- Connects the rim of a CR2025 cell to the circuit board of a small remote.
- Datum: board's underside, depths measured downward; sideways from the line on which the cell slides in.
- Cell: 20 mm across, arrives edge first. The can's side, its plus pole, lies at depths 1.2 to 3.4 mm.
- Solder pad: centred 8.5 mm to one side, just beyond the seated cell's foremost point.
- Contact force about 1 N at the cell's foremost point, where the seated cell pushes the free part back by 0.8 mm.
- The case floor is at a depth of 4.5 mm.
- It must spring back after every cell change and stay bright in a damp room.
- 50,000 a year.

The cell comes in sideways, so a spring lying across its path is pushed straight back and can't snag. Stamped from 0.2 mm phosphor bronze strip, foot, leg and arm are one piece with a single bend and a ridge pressed across the arm.

The foot is 2.7 x 3 mm and is soldered flat. The leg goes down 3.1 mm, and from it a 2 mm high arm runs sideways at depths 1.1 to 3.1, opposite the can's side. It ends 1.5 mm past the cell's foremost point.

From the leg's edge to that point the arm is 7 mm long. But a plain arm leans when pushed, and so would meet the round rim nearer the leg: 5.2 mm from its edge, where the rim pushes it back 0.63 mm. With a rigid leg that gives 3 x 110,000 x 0.00133 x 0.63 / 5.2³ = 2 N, twice what is asked, and about 770 MPa at the arm's root. The leg's twist eases this somewhat, but even spring-temper strip can't be trusted to bear it, and a plain arm might stay bent after the first cell.

So the arm has a rounded ridge across it, 0.3 mm high, at the cell's foremost point, and the leg stands 0.3 mm further from the cell than the ridge's crest. The pushed arm leans by 1.5 x 0.8 / 7 = 0.17; where it comes nearest the rim, 1.7 mm from the crest, it still clears it by 0.3 - 0.17 x 1.7 + 1.7² / 20 = 0.16 mm. The ridge thus keeps the contact at about 7 mm and the push at 0.8 mm: 3 x 110,000 x 0.00133 x 0.8 / 7³ = 1 N. The stress at the root is then about 540 MPa, so the strip has to be of spring temper. Nickel plating keeps the face bright.

CAD program (build123d, mm):

```python
"""Plus contact. A foot on z = 0, a leg that stands up from it, and an arm along y, drawn free, with a ridge that the cell's rim presses back.
The ridge's crest lies at x = 0.
Drawn upside down: z is the depth below the board's underside. y = 0 is the solder pad's middle; the cell slides in on the line y = 8.5."""

import math
from build123d import *

STRIP = 0.2
STRIP_R = 0.4
PLUS_FOOT, PLUS_W, PLUS_Y, PLUS_DROP, PLUS_ARM, PLUS_REACH = 2.7, 3, 8.5, 3.1, 2, 1.5
RIDGE, RIDGE_R, RIDGE_SLOPE = 0.3, 0.8, 30  # keeps the contact at the cell's foremost point: height, inner radius of its bends, degrees


def tan(degrees):
    return math.tan(math.radians(degrees))


def outline(points, plane=Plane.XZ):
    """A face through (u, v) or (u, v, rounding)."""
    with BuildSketch(plane) as face:
        Polygon(*[p[:2] for p in points], align=None)
        for u, v, r in (p for p in points if len(p) > 2 and p[2] > 0):
            fillet(face.vertices().sort_by_distance((u, v, 0))[0], r)
    return face.sketch


def inset(line, depth):
    """The line of (r, z, rounding), moved to its left by depth."""
    ways = [(Vector(*b[:2]) - Vector(*a[:2])).normalized() for a, b in zip(line, line[1:])]
    moved = []
    for (r, z, rounding), a, b in zip(line, ways[:1] + ways, ways + ways[-1:]):
        shift = Vector(-a.Y - b.Y, a.X + b.X) * (depth / (1 + a.dot(b)))
        moved.append((r + shift.X, z + shift.Y, rounding and rounding - math.copysign(depth, a.cross(b).Z)))
    return moved


line = [(-RIDGE - PLUS_FOOT, 0, 0), (-RIDGE, 0, STRIP_R + STRIP), (-RIDGE, PLUS_DROP, 0)]
peak = (RIDGE_R + STRIP) * (1 / math.cos(math.radians(RIDGE_SLOPE)) - 1)  # where the flanks would meet; rounding brings the crest to x = 0
half = (RIDGE + peak) / tan(RIDGE_SLOPE)
arm = [(-RIDGE, 0, 0), (-RIDGE, PLUS_Y - half, RIDGE_R), (peak, PLUS_Y, RIDGE_R + STRIP), (-RIDGE, PLUS_Y + half, RIDGE_R), (-RIDGE, PLUS_Y + PLUS_REACH, 0)]
with BuildPart() as contact:
    extrude(outline(line + inset(line, STRIP)[::-1]), amount=PLUS_W / 2, both=True)
    extrude(outline(arm + inset(arm, STRIP)[::-1], Plane.XY.offset(PLUS_DROP - PLUS_ARM / 2)), amount=PLUS_ARM / 2, both=True)

result = contact.part
```
